A hot aluminium plate, up to 190 °C, rests in a plastic housing by tabs on its front edge, and this part goes between the two. The tab sticks out 6 mm and is 12 mm wide and 3 mm thick, with sides drafted by 3°. The housing's pocket is 6 mm high and 15.6 mm wide, and ends 8.5 mm from the plate's edge; its lower seat also runs 0.6 mm in under that edge. Rising batter puts about 21 N on each tab. The part must stay on the tab while the plate is slid into the pocket, and must cut the heat that reaches the housing. There are four in each appliance, 400,000 a year.

Heat and a steady load together rule out ordinary plastics, so I mould the shoe in PPS with 40% glass, which still carries load at 190 °C.

It is a cap with walls 1.425 mm thick above and below the tab. Round an opening of 3.15 mm that makes 6 mm, which fills the height of the housing's pocket, and the 15 mm width leaves 0.3 mm each side for sliding in.

The pocket in the shoe has the tab's own drafted section, made 0.15 mm larger in width and in thickness. A pointed crush rib 0.15 mm high on each side wall does the gripping, so that the shoe stays on during assembly without glue or a clip. A pocket 0.04 mm smaller than the tab, gripping all round, wouldn't do so reliably. A die-cast tab varies by about ±0.1 mm, so the fit would run from 0.06 mm loose to 0.14 mm tight; across the 3 mm thickness, 0.14 mm is a stretch of almost 5%, and this PPS breaks at under 2%. In the larger pocket even a 3.1 mm tab has 0.05 mm to spare, and each rib overlaps the tab by 0.03 to 0.13 mm.

The ribs are only 2 mm long and sit at the pocket's inner end, where the end wall braces the sides. At the greatest overlap a rib is flattened over about 0.5 mm², and at the 270 MPa or so that crushes this PPS it pushes with 140 N. Even without the end wall's help, that bends the side wall to about 80 MPa, and the PPS bears about 190 MPa. Ribs along the whole pocket would push almost three times as hard.

The cap's mouth stops 0.5 mm short of the plate's edge. Since the housing's seat runs in under that edge, I extend the lower wall as a sole, 3.5 mm beyond the mouth. Without it, the inner end of the seat would face the hot metal directly. The sole's top is level with the pocket's floor. With a full 1.5 mm of thickness, the sole would take back 0.075 mm of the clearance, and a 3.1 mm tab would bind in the 3.075 mm that remained.

The mould parts at the mouth, and the outside has 0.6° of draft.

The part in OpenSCAD (millimetres):

```openscad
// Tab shoe. Its mouth is at z = 0; the sole runs on under the tab's root. The pocket has the tab's
// drafted section, drawn SHOE_PLAY larger, and two crush ribs grip the tab.

$fn = 96;

PLATE_D = 140;
TAB_W = 12;
TAB_T = 3;
TAB_TIP = -76;
TAB_DRAFT = 3;
SHOE = 1.5;
SHOE_PLAY = 0.15;
RIB_H = 0.15;
RIB_L = 2;
SHOE_X = TAB_W / 2 + SHOE;
eps = 0.01;

depth = -PLATE_D / 2 - 0.5 - TAB_TIP;
x = SHOE_X;
y = TAB_T / 2 + SHOE;

// The pocket's section is widest at +y
pocket_w = TAB_W + SHOE_PLAY;
pocket_t = TAB_T + SHOE_PLAY;
wide = pocket_w / 2;
narrow = wide - pocket_t * tan(TAB_DRAFT);

// Pointed crush ribs at the pocket's inner end, rooted in the side walls and the end wall
rib_x = (wide + narrow) / 2 + RIB_H;

// A drafted block that has its full size at z0.
module block(x0, x1, y0, y1, z0, z1, draft = 0) {
    h = abs(z1 - z0);
    i = h * tan(draft);
    translate([0, 0, z0])
        mirror([0, 0, z1 < z0 ? 1 : 0])
            polyhedron(
                points = [
                    [x0, y0, 0], [x1, y0, 0], [x1, y1, 0], [x0, y1, 0],
                    [x0 + i, y0 + i, h], [x1 - i, y0 + i, h],
                    [x1 - i, y1 - i, h], [x0 + i, y1 - i, h]
                ],
                faces = [
                    [0, 1, 2, 3], [4, 5, 1, 0], [7, 6, 5, 4],
                    [5, 6, 2, 1], [6, 7, 3, 2], [7, 4, 0, 3]
                ]
            );
}

module pocket() {
    translate([0, 0, -eps])
        linear_extrude(depth + eps)
            polygon([
                [-narrow, -pocket_t / 2],
                [narrow, -pocket_t / 2],
                [wide, pocket_t / 2],
                [-wide, pocket_t / 2]
            ]);
}

module ribs() {
    for (side = [-1, 1])
        translate([side * rib_x, 0, depth - RIB_L])
            cylinder(d = 4 * RIB_H, h = RIB_L + SHOE / 2, $fn = 4);
}

union() {
    difference() {
        union() {
            block(-x, x, -y, y, 0, depth + SHOE, 0.6);
            block(-x, x, -y, -pocket_t / 2, 0, -3.5, 0.6);  // the sole, level with the pocket's floor
        }
        pocket();
    }
    ribs();
}
```
